If the software fails, a robot's turret must be halted at the end of its swing by a part that hangs from it and strikes a fixed steel tooth on the base. That part is meant to be the only casualty.

1. It sits in a reamed 13 mm hole in the aluminium turret, open downward and 34.5 mm deep. Datum: the hole's mouth.
2. An M4 set screw enters from the side, 26 mm above the mouth.
3. The tooth's top is 23 mm below the mouth. The plate that it stands on is 32 mm below; do not touch it.
4. Strikes come from either side. A full-speed run brings about 100 J.
5. The tooth and its mounting must not see more than 8 kN.
6. A workshop changes the part after a crash, with the turret lifted off the base, so it must be cheap and slide out by hand.

Make 4,000 a year, plus spares.

The pin has to bend, not break or stay rigid. Mild steel S235 yields early and stretches far, and a plain turned bar is cheap to replace.

At 12.96 mm across it slides into the 13 mm hole. With the steel flowing at about 400 MPa, the root bends under 12.96³/6 × 400 = 145 N m. The tooth's top is 23 mm lower, so the force stays at 145/0.023 = 6.3 kN, under the 8 allowed. Absorbing 100 J takes a bend of about 39°, to be proved by test. A hardened pin of this size exceeds the limit before it gives.

The pin is 65 mm long: 34 in the hole and 31 below it. It overlaps the tooth by 8 mm and clears the plate by 1. A groove 4.15 mm wide and 0.78 deep takes the set screw. The screw holds the pin up, and any burr that it raises stays below the surface, so the pin still slides out. The groove lies far above the root, where bending is greatest.

CAD program (build123d, mm):

```python
"""Stop pin. Hangs in the turret and meets the stop block's tooth 0.8 degrees past each end of the turret's range.

z counts up from the robot's mounting face; the mouth of the pin's hole is at z = 218.


A run into it at full speed and load (100 J) bends it by 39 degrees; it would slip over the tooth at 55."""

from typing import NamedTuple
from build123d import *

BREAK = 0.3
PLAY, WIDE_PLAY = 0.04, 0.08  # what a pilot is under its bore, up to 80 across and above
PIN_D = 13
PIN_TIP = 187
PIN_TOP = 252
PIN_SCREW_Z = 244


def polygon(points):
    return Face(Wire.make_polygon(points))


def broken(profile, size=BREAK):
    """An anticlockwise (radius, z) profile with a chamfer on each square outside corner."""
    points = []
    for a, b, c in zip(profile[-1:] + profile[:-1], profile, profile[1:] + profile[:1]):
        come, go = Vector(b) - Vector(a), Vector(c) - Vector(b)
        if b[0] > 0 and come.normalized().cross(go.normalized()).Z > 0.99 and min(come.length, go.length) > 2.4 * size:
            points += [tuple(Vector(b) - come.normalized() * size)[:2], tuple(Vector(b) + go.normalized() * size)[:2]]
        else:
            points.append(b)
    return points


def turned(profile, at=Location(), mode=Mode.ADD):
    """Revolves a (radius, z) profile."""
    return revolve(at * (Plane.XZ * polygon(profile)), Axis.Z.located(at), mode=mode)


def machine(cuts):
    """Takes the machined features off the part that is being built."""
    for cut in cuts:
        add(cut.solids(), clean=False, mode=Mode.SUBTRACT)


class Turned(NamedTuple):
    profile: list
    cuts: list = []
    grooves: list = []  # radius of the floor, from z, to z


def pilot(d):
    return (d - (PLAY if d <= 80 else WIDE_PLAY)) / 2


PIN_NECK = PIN_D / 2 - 0.8  # the set screw's groove
STOP_PIN = Turned([(0, PIN_TIP), (pilot(PIN_D), PIN_TIP), (pilot(PIN_D), PIN_TOP), (0, PIN_TOP)], [], [(PIN_NECK, PIN_SCREW_Z - 2, PIN_SCREW_Z + 2.15)])
piece = STOP_PIN

with BuildPart() as part:
    turned(broken(piece.profile))
    for r, z0, z1 in piece.grooves:
        turned([(r, z0), (r + 2, z0), (r + 2, z1), (r, z1)], mode=Mode.SUBTRACT)
    machine(piece.cuts)

result = part.part
```
